This part closes the top, rear and sloping shoulder of a robot head's cover. It keeps resin out and carries no load.

Datums: x from the head's middle, y rearwards from the gantry's front face, z above the bench.

Two upright side sheets, 1.2 mm thick, stand with outer faces at x = ±44; the lid is welded to their edges. A removable front panel has its face at y = -84 and corners cut 10 mm at 45 degrees; it ends under the shoulder.

Inside, a motor reaches z = 519.2 and y = 50.5. The upright plate that carries it reaches z = 520, at y = -20 to -34.5. A slide's front edge rises to z = 513 at y = -58, and a fixed post reaches z = 504 at y = -72.5. The gantry's top passes underneath at z = 450.

A hood is welded on top, over x = ±29, y = -36 to 22. Two 4 mm air lines rise into it near x = 19, y = -8 to -13. Quantity: 300 a year.

One strip of 1.21 mm DC01 steel covers all three faces with two bends, so there is no seam between them. It is laser cut, bent, and powder coated with the welded cover.

The strip is 88 mm wide and lies over the edges of the side sheets. Its rear face is at y = 53 and its top at z = 523, which leaves 1.3 mm behind the motor, 2.6 mm above it and 1.8 mm above its plate. The rear skirt ends at z = 453, 3 mm over the gantry.

From y = -45 the shoulder falls 24 mm to the front. That slope still clears the raised slide by about 0.5 mm and the post by 0.7 mm. The crest has an inner radius of 22 mm, the rear bend 1.5 mm.

The front corners are cut 11 mm in plan, to follow the panel's chamfers. A 50 x 32 mm opening under the hood lets the air lines through.

The part in build123d (millimetres):

```python
"""Head lid."""

from functools import cache
from math import atan2, cos, radians, sin, tan
from build123d import *

X, Y, Z = Vector(1, 0, 0), Vector(0, 1, 0), Vector(0, 0, 1)
THIN = 1.21
BEND = 1.5
HEAD_HALF = 44
HEAD_FRONT = -84
HEAD_REAR = 53
HEAD_CHAMFER = 10
HEAD_OVERHANG = 453
HEAD_SHOULDER = 499
HEAD_TOP = 523
HEAD_CREST = -45
HEAD_ROUND = 22
CAP_HALF = 29
CAP_Y = (-36, 22)


def across(half):
    return (-half, half)


def outline(corners):
    """A flat face through corners (a, b) or (a, b, radius)."""
    with BuildSketch(mode=Mode.PRIVATE) as sketch:
        Polygon(*[c[:2] for c in corners], align=None)
        for c in corners:
            if len(c) > 2 and c[2]:
                fillet(sketch.vertices().sort_by_distance((*c[:2], 0))[0], c[2])
    return sketch.sketch


def rectangle(a, b, radius=0):
    return [(a[0], b[0], radius), (a[1], b[0], radius), (a[1], b[1], radius), (a[0], b[1], radius)]


SECTION = {"x": Plane.YZ, "y": Plane.XZ, "z": Plane.XY}  # corners are (y, z), (x, z) and (x, y)


def sweep_along(axis, face, span, mode=Mode.ADD):
    way = {"x": X, "y": Y, "z": Z}[axis]
    extrude(Location(way * min(span)) * (SECTION[axis].location * face), abs(span[1] - span[0]), dir=way, mode=mode)


def prism(axis, corners, span, mode=Mode.ADD):
    sweep_along(axis, outline(corners), span, mode)


def folded(axis, corners, span, t, radii=None):
    """Bent sheet: its outer face runs anticlockwise through the corners, the metal lies inside."""
    points = [Vector(c) for c in corners]
    ways = [(b - a).normalized() for a, b in zip(points, points[1:])]
    inward = [Z.cross(way) for way in ways]
    with BuildSketch(mode=Mode.PRIVATE) as sketch:
        with BuildLine():
            for depth in (0, t):
                start = points[0] + inward[0] * depth
                for k, corner in enumerate(points[1:-1]):
                    outer = (radii[k] if radii else BEND) + t
                    back = outer * tan(radians(ways[k].get_angle(ways[k + 1])) / 2)
                    a, b = corner - ways[k] * back + inward[k] * depth, corner + ways[k + 1] * back + inward[k + 1] * depth
                    Line(start, a)
                    TangentArc(a, b, tangent=ways[k])
                    start = b
                Line(start, points[-1] + inward[-1] * depth)
            Line(points[0], points[0] + inward[0] * t)
            Line(points[-1], points[-1] + inward[-1] * t)
        make_face()
    sweep_along(axis, sketch.sketch, span)


SHOULDER_SLOPE = atan2(HEAD_TOP - HEAD_SHOULDER, HEAD_CREST - HEAD_FRONT)
SHOULDER_PLANE = Plane((0, HEAD_FRONT, HEAD_SHOULDER), x_dir=X, z_dir=(0, -sin(SHOULDER_SLOPE), cos(SHOULDER_SLOPE)))


@cache
def make_head_lid():
    """Shoulder, top and back of the head cover, welded on to the two sides."""
    rise = (HEAD_CHAMFER + 1) / cos(SHOULDER_SLOPE)
    with BuildPart() as lid:
        folded("x", [(HEAD_REAR, HEAD_OVERHANG), (HEAD_REAR, HEAD_TOP), (HEAD_CREST, HEAD_TOP), (HEAD_FRONT, HEAD_SHOULDER)], across(HEAD_HALF), THIN, (BEND, HEAD_ROUND))
        for side in (-1, 1):
            corner = outline([(side * HEAD_HALF, 0), (side * HEAD_HALF, rise), (side * (HEAD_HALF - HEAD_CHAMFER - 1), 0)])
            extrude(SHOULDER_PLANE.location * corner, THIN, dir=-SHOULDER_PLANE.z_dir, mode=Mode.SUBTRACT)
        prism("z", rectangle(across(CAP_HALF - 4), (CAP_Y[0] + 4, 0), 3), (HEAD_TOP - THIN, HEAD_TOP), Mode.SUBTRACT)
    return lid.part


result = make_head_lid()
```
